Inside the hand of a robot, two parallel shafts 108 mm apart must turn at the same speed and in the same direction, through an idler midway between them. Each shaft carries one of these gears. The shaft is 15.012 mm across, with a key 5 wide and 12 long that stands 2 mm proud. A spacer and a circlip leave exactly 14 mm along the shaft. The pocket round the gear is at least 76 mm across and runs in oil. Torque peaks at 10 N·m and speed at 5,600 rpm, in both directions. Two per robot make 2,000 a year.

Equal speed over a 54 mm centre distance means a 54 mm pitch circle on every gear in the train. Module 2 with 27 teeth gives that, and the 58 mm tip circle fits the pocket with 9 mm to spare.

The gear fills the 14 mm between spacer and circlip, so it cannot wander along the shaft. The tooth force is 10 / 0.027 = 370 N, which bends the teeth with under 40 MPa. Wear at 5,600 rpm matters more, so the gear is 16MnCr5, turned from bar, hobbed and case-hardened.

The bore is ground to 14.988, a press fit of 0.024 that keeps the gear from rocking as the drive reverses. The key carries the torque. Its keyway is broached right through. The gear is a plain disc without a hub, as there is no length for one.

The model, in CadQuery:

```python
"""Spur gear. z runs outward along the shaft from the hand's middle plane, so the gear's faces lie at z = 97, on the spacer, and 111, under the circlip."""

import math
import cadquery as cq

SHAFT = 15
KEY = (5, 5, 3)  # DIN 6885 for the shaft: width, height, seat depth
BACKLASH = 0.1
SNUG = 0.012
EDGE = 0.5
WRIST_MODULE = 2
SPUR_TEETH, SPUR_FACE = 27, (97, 111)


def polar(radius, angle):
    return (radius * math.cos(angle), radius * math.sin(angle))


def tooth_half_angle(module, teeth, radius, backlash):
    """Of a 20 degree involute tooth."""
    pitch = module * teeth / 2
    roll = [math.acos(min(pitch * math.cos(math.radians(20)) / r, 1)) for r in (pitch, radius)]
    return (math.pi * module / 2 - backlash) / (2 * pitch) + math.tan(roll[0]) - roll[0] - math.tan(roll[1]) + roll[1]


def tooth_outline(plane, module, teeth, backlash):
    """With a tooth on +x."""
    pitch = module * teeth / 2
    root, tip = pitch - 1.25 * module, pitch + 1.1 * module
    foot = max(root, pitch * math.cos(math.radians(20)))
    radii = [foot + (tip - foot) * k / 4 for k in range(5)]
    halves = [tooth_half_angle(module, teeth, r, backlash) for r in radii]
    sketch = plane.moveTo(*polar(root, -halves[0]))
    for middle in (2 * math.pi * k / teeth for k in range(teeth)):
        rising = [polar(r, middle - h) for r, h in zip(radii, halves)]
        falling = [polar(r, middle + h) for r, h in zip(radii, halves)][::-1]
        if root < foot:
            sketch = sketch.lineTo(*rising[0])
        sketch = sketch.spline(rising[1:], includeCurrent=True).lineTo(*falling[0]).spline(falling[1:], includeCurrent=True)
        if root < foot:
            sketch = sketch.lineTo(*polar(root, middle + halves[0]))
        sketch = sketch.threePointArc(
            polar(root, middle + math.pi / teeth),
            polar(root, middle + 2 * math.pi / teeth - halves[0]),
        )
    return sketch.close()


start, end = SPUR_FACE
width = end - start
base = cq.Workplane("XY", origin=(0, 0, start))

blank = (
    base.circle(WRIST_MODULE * (SPUR_TEETH + 2) / 2)
    .circle((SHAFT - SNUG) / 2)
    .extrude(width)
    .edges("%CIRCLE")
    .chamfer(EDGE)
)

key_width, key_height, key_seat = KEY
keyway_top = SHAFT / 2 + key_height - key_seat + 0.3
keyway = (
    cq.Workplane("XY", origin=(0, 0, start))
    .center(keyway_top / 2, 0)
    .rect(keyway_top, key_width)
    .extrude(width)
)

teeth = tooth_outline(
    cq.Workplane("XY", origin=(0, 0, start)), WRIST_MODULE, SPUR_TEETH, BACKLASH
).extrude(width)

result = blank.cut(keyway).intersect(teeth)
```
